Chain slack in a small robot's drive is taken up by something that presses the lower run upward. The support can be moved up as the chain wears. This part is what the chain touches.

- It sits on a fixed steel sleeve, 14 mm outside and 16 mm long, clamped between a flat bracket and a washer of 18 mm.
- The chain is an 06B-1 with a pitch of 9.525 mm. Its side plates run from 3.5 to 14.5 mm from the bracket.
- The chain moves at 0.2 m/s in both directions.
- Normal load is under 200 N; for moments, with a worn chain, it reaches 1,700 N.
- Chain grease and dust, no regular oiling.
- 400 a year.

The chain should roll over this part, because a fixed block would be sawn through by the side plates. So it is a plain ring that turns on the sleeve. Acetal runs on steel without oiling, and a ring is quickly turned from bar.

The bore is 14.2 mm, which leaves 0.2 mm for free running. The length is 15.7 mm against the sleeve's 16, so the clamped washer can't pinch it. The washer still overlaps the bore's edge by 1.9 mm and keeps the ring on. Both rows of side plates land within its width.

At 30 mm outside, the wall is 7.9 mm thick and can lose several millimetres to the chain before it needs changing. The worst load gives 1,700 / (14 × 15.7) = 7.7 MPa on the sleeve. Acetal takes that for moments, but wear under steady load has to be tested.

CAD program (FreeCAD, mm):

```python
"""Tensioner shoe."""

import FreeCAD as App
import Part
from FreeCAD import Vector

SHOE_D = 30
SHOE_W = 16
SHOE_SLEEVE_D = 14

height = SHOE_W - 0.3
bore = SHOE_SLEEVE_D + 0.2

shoe = Part.makeCylinder(SHOE_D / 2, height)
shoe = shoe.cut(Part.makeCylinder(bore / 2, height + 2, Vector(0, 0, -1)))

result = shoe
Part.show(result)
```
